- Rear wall of a cover over an 850 W servo on a moving carriage. It must let cables in and heat out.
- Datum: the top of the carriage's drive plate, at its middle, on its rear edge.
- That edge has M6 threads 100 and 130 mm to each side, 12 mm below the datum.
- A sheet hood slides over this wall from above. Inside, it is 316 mm wide and 298 mm high, with its upper corners clipped by about 35 mm.
- A bundle of leads, 61 wide and 34 high, enters 101 mm to the right and 114 mm up.
- A 5 mm bracket for the cable chain shares the two left threads, on the outside.
- A pinion turns under the drive plate and must not be touched from behind. The beam's top is 88 mm below the datum.
- Hands come near its edges. 40 a year.

Everything here lies in one plane, so a flat laser-cut plate is enough, with no bends. The chain's bracket is clamped against it, so I take 4 mm S235, powder-coated.

The outline follows the hood's inside with 0.5 mm of play: 315 mm wide and 297.5 mm high, with clipped corners. Below the datum it runs on 82 mm as a skirt. That hides the pinion and passes 6 mm above the beam.

The leads get a window 70 wide and 60 high, which still has 67 x 57 mm free once a rubber edging is on. Seven upright slots, 6 x 80 mm, let the motor's heat out. Four 6.6 mm holes meet the drive plate's threads, and the left pair holds the bracket too. The edges of the outline and the slots are broken 0.3 mm before coating; the window has its edging, and the screws cover the holes.

The part in CadQuery (millimetres):

```python
"""Saw motor cover back.

The brief's datum lies at (0, 197, 0): y runs to the rear from the beam's front face, z runs up, and x runs to the right as seen from the front.
"""

import math
import cadquery as cq

SHEET = 2
PLATE = 24
CLEARANCE = {3: 3.4, 4: 4.5, 5: 5.5, 6: 6.6, 8: 9, 10: 11, 12: 13.5, 16: 17.5}
EDGE_BREAK = 0.3  # on the cut edges that a hand meets
BLOCK_H = 45
VENT = (6, 80)
WINDOW = (60, 70)
WINDOW_R = 8
PAD_T = 19  # thickness of the pads on the beam
BEAM_H = 500
X_CHAIN_Z = 702
SEAT = 290
CHEEK_T = 15
DRIVE_Z, DRIVE_BACK = BEAM_H + PAD_T + BLOCK_H + PLATE, 197
MOTOR_COVER_H, MOTOR_COVER_CLIP = 300, 35
BACK_T = 4
SKIRT = 82
MOTOR_COVER_HOLES = [(x, -PLATE / 2) for x in (-130, -100, 100, 130)]
LANE_X = 101

# A flat plate that fits inside a folded sheet
inset = 0.5 + SHEET
half = SEAT / 2 + CHEEK_T - inset
top = MOTOR_COVER_H - inset
clip = MOTOR_COVER_CLIP - (2 - math.sqrt(2)) * inset
outline = [
    (half, -SKIRT),  # the skirt guards the pinion
    (half, top - clip),
    (half - clip, top),
    (clip - half, top),
    (-half, top - clip),
    (-half, -SKIRT),
]

front = cq.Workplane("XZ", origin=(0, DRIVE_BACK, 0))
back = (
    front.polyline(outline).close().extrude(-BACK_T)
    .edges("|Y and (not <Z)").fillet(1.25 * SHEET)
)

vents = (
    front.center(0, 220).rarray(16, 1, 7, 1)
    .slot2D(VENT[1], VENT[0], 90).extrude(-BACK_T)
)
back = back.cut(vents)

# Chamfers the edges that are cut so far, on both sides of the sheet
back = back.faces("<Y or >Y").edges().chamfer(EDGE_BREAK)

holes = front.pushPoints(MOTOR_COVER_HOLES).circle(CLEARANCE[6] / 2).extrude(-BACK_T)
window = (
    front.center(LANE_X, X_CHAIN_Z - DRIVE_Z)
    .rect(WINDOW[1], WINDOW[0]).extrude(-BACK_T)
    .edges("|Y").fillet(WINDOW_R)
)
back = back.cut(holes).cut(window)

result = back
```
